Design the ring that holds a servo motor's front bearing in its flange. Heights are in mm outward from the bearing's front face.

1. The bearing is 52 mm across and lies in a 52 mm seat. The ring must clamp its outer race only, which is solid outside radius 21.7.
2. The flange's face round the seat is at 1.3 and is machined to 77 mm diameter.
3. M4 threads stand in that face at radius 33, on the x and y axes. The screws are M4 × 12 with heads 7 × 4.
4. Nothing may stand higher than 9.2, where the machine begins.
5. A circlip on the shaft turns inside, up to radius 17.7 and height 1.5.
6. Customers may press in a 25 × 47 × 7 shaft seal from outside.

8,000 a year.

To clamp the race for certain, the ring must touch the bearing before it touches the flange. Its spigot is therefore 1.5 mm long against a recess of 1.3, and the plate stays 0.2 mm clear. The spigot is 51.9 mm across, which enters the seat freely.

The 47 mm bore suits the seal and, at radius 23.5, keeps off the inner parts of the bearing. The ring is 8.7 mm high, so a seal flush with its outer face ends at 1.7, just above the circlip.

All this is round, so I turn it from 6061-T6 tube and drill four 4.5 mm holes. The plate is 75 mm across and 3.5 mm thick; the screw heads end at 9.0, under the limit. Above the plate a 54 mm collar gives the seal 3.5 mm of wall and leaves the heads 2.5 mm of room.

The model, in FreeCAD:

```python
"""Bearing retainer. Its Z points out of the motor, from the face that bears on the bearing."""

import FreeCAD as App
import Part
from FreeCAD import Vector

LEAD_IN = 0.5
FRONT_BEARING, FRONT_BEARING_AT = (25, 52, 15), 6.5  # 6205
HUB_FACE_AT = 5.2
RETAINER_D, RETAINER_BORE, RETAINER_T, RETAINER_COLLAR_D, RETAINER_L = 75, 47, 3.5, 54, 8.7
RETAINER_NIP, RETAINER_PLAY = 0.2, 0.1  # it stands clear of the hub by more than the bearing's width varies
RETAINER_SPIGOT = FRONT_BEARING_AT - HUB_FACE_AT + RETAINER_NIP
RETAINER_SCREWS = [(i * 33, j * 33) for i, j in ((1, 0), (0, 1), (-1, 0), (0, -1))]


def section(*points):
    """A half section (radius, z) to revolve about Z."""
    return Part.Face(Part.makePolygon([Vector(r, 0, z) for r, z in (*points, points[0])]))


bore, spigot, plate = RETAINER_BORE / 2, (FRONT_BEARING[1] - RETAINER_PLAY) / 2, RETAINER_SPIGOT + RETAINER_T
retainer = section((bore, 0), (spigot - 0.3, 0), (spigot, 0.3), (spigot, RETAINER_SPIGOT), (RETAINER_D / 2, RETAINER_SPIGOT), (RETAINER_D / 2, plate), (RETAINER_COLLAR_D / 2, plate),
                   (RETAINER_COLLAR_D / 2, RETAINER_L), (bore + LEAD_IN, RETAINER_L), (bore, RETAINER_L - LEAD_IN)).revolve(Vector(0, 0, 0), Vector(0, 0, 1), 360)
retainer = retainer.cut([Part.makeCylinder(4.5 / 2, RETAINER_L, Vector(x, y, 0)) for x, y in RETAINER_SCREWS])

result = retainer
Part.show(result)
```
